Dust must not escape under a screwed cover on a food powder mixer. Please design the seal.

The opening is 1,067 mm wide and 776.5 mm long. The surface round it is flat. The cover is 2 mm sheet with ribs, held 3 mm above that surface by washers, 17 mm across, under its screws. On the two sides the washers' centres are 29.5 mm outside the opening. Along one end the cover has no screws and overlaps the opening by only 18 mm. There the opening's edge is rounded, with a radius of 6 mm.

Pressure inside is close to that of the room. The cover comes off for cleaning and goes back many times, and the seal should stay with it. Nothing may hang over the opening, where powder would collect on it. Thirty a year.

A thin cover can't press hard between its screws, so the seal has to be soft. I use closed-cell, food-grade EPDM sponge, 4.5 mm thick. The washers stop the cover at 3 mm, so near the screws it's squeezed by a third, however hard they are driven.

The end without screws falls short. At that squeeze the sponge pushes up with some 0.4 N per mm of strip, and only a 6 x 30 mm rib holds the edge down across the 1,126 mm between the side screws. The middle rises by about 1 mm. That leaves 0.5 mm of the 1.5 mm squeeze, and a slightly bent cover would let dust out. Before it's made, the cover needs a tab in the middle of that end, with one more screw on a 3 mm washer, centred 25 mm outside the opening. The rib runs 50 mm from that screw, and the 2 mm sheet between them bends, so the edge still rises by some 0.5 mm on either side of the tab. That leaves about 1 mm of squeeze, twice as much as without the screw.

It's one closed frame, cut from sheet by laser. That leaves no joints at the corners to leak, and at this number a cutting die wouldn't pay.

The strip is 12 mm wide and starts 3 mm back from the opening's edge, so it doesn't bulge over the powder. Along the rounded edge its first 3 mm lie over the round, and the other 9 mm seal on the flat. Its outer edge is then 15 mm out. That fits under the 18 mm overlap and clears the side washers by 6 mm. The corners are rounded, 3 mm inside and 15 mm outside, which keeps the width even. It is glued to the cover.

The part in build123d (millimetres):

```python
"""Drive gasket, at its free thickness.

z = 0 is the surface round the opening, so the unsqueezed sponge reaches 1.5 mm below it.
The opening runs from y = 595, the end without screws, to y = 1371.5.
"""

from build123d import *

CUT = Mode.SUBTRACT
TROUGH_R, TROUGH_L = 533.5, 2743  # inside
INNER_Y = TROUGH_L / 2
CHANNEL_Y = (-80, 520)
CHANNEL_W = 150
GASKET_T, GASKET_IN, GASKET_W = 4.5, 3, 12  # soft closed-cell sponge, set back from the opening's edge
LID_GAP = 3
DRIVE_EDGE = CHANNEL_Y[1] + CHANNEL_W / 2
w = 2 * TROUGH_R
start = DRIVE_EDGE
end = INNER_Y

with BuildPart() as p:
    with BuildSketch(Plane.XY.offset(LID_GAP - GASKET_T)):
        for margin, mode in ((GASKET_IN + GASKET_W, Mode.ADD), (GASKET_IN, CUT)):
            with Locations((0, (start + end) / 2)):
                RectangleRounded(w + 2 * margin, end - start + 2 * margin, margin, mode=mode)
    extrude(amount=GASKET_T)

result = p.part
```
